The front of a pipe crawler has a shallow recess with a screwed plug in its floor. This piece covers the plug, so that grit doesn't pack its hexagon socket.
- Recess: the part of a 45 mm circle that lies below a straight upper edge. The circle's centre is 94.5 mm above the floor on which the crawler stands, the edge 90 mm.
- Recess depth: 4 mm, with a flat floor. The piece must not stand out of it.
- Plug: 12 mm across, centred 82 mm above the floor, not proud of the recess's floor.
- Wet with sewage and grease; knocked by stones.
- Seldom removed, but it must be possible to peel it off.
- 150 a year.

A cover that is knocked by stones and sometimes peeled off should be soft, and NBR stands grease. It is a flat shape, so it is laser-cut from sheet, with no tool to pay for.

The outline follows the recess with 0.3 mm of air all round: a radius of 22.2 mm, and a straight edge 0.3 mm below the recess's own. That lets it drop in without buckling.

At 2 mm thick it fills half the recess. Its face so lies 2 mm behind the nose, and a flat obstacle meets the metal first. It has no holes. It covers the plug completely, and its back is free for a bond that can be peeled. The glue goes all round the plug but not over it, or it would fill the socket just as grit does. That leaves about 450 of the back's 563 mm² for the bond, which is narrowest above the plug, at 1.7 mm.

CAD program (CadQuery, mm):

```python
"""Nose pad."""

import math

import cadquery as cq

SEAT_Z = 90
RECESS_R = 22.5
RECESS_Z = 94.5
PAD_T = 2


def nose_recess(air=0.0):
    r = RECESS_R - air
    top = SEAT_Z - air
    half = math.sqrt(r**2 - (RECESS_Z - top) ** 2)
    return (
        cq.Workplane("XZ")
        .moveTo(-half, top)
        .threePointArc((0, RECESS_Z - r), (half, top))
        .close()
    )


result = nose_recess(0.3).extrude(PAD_T)
```
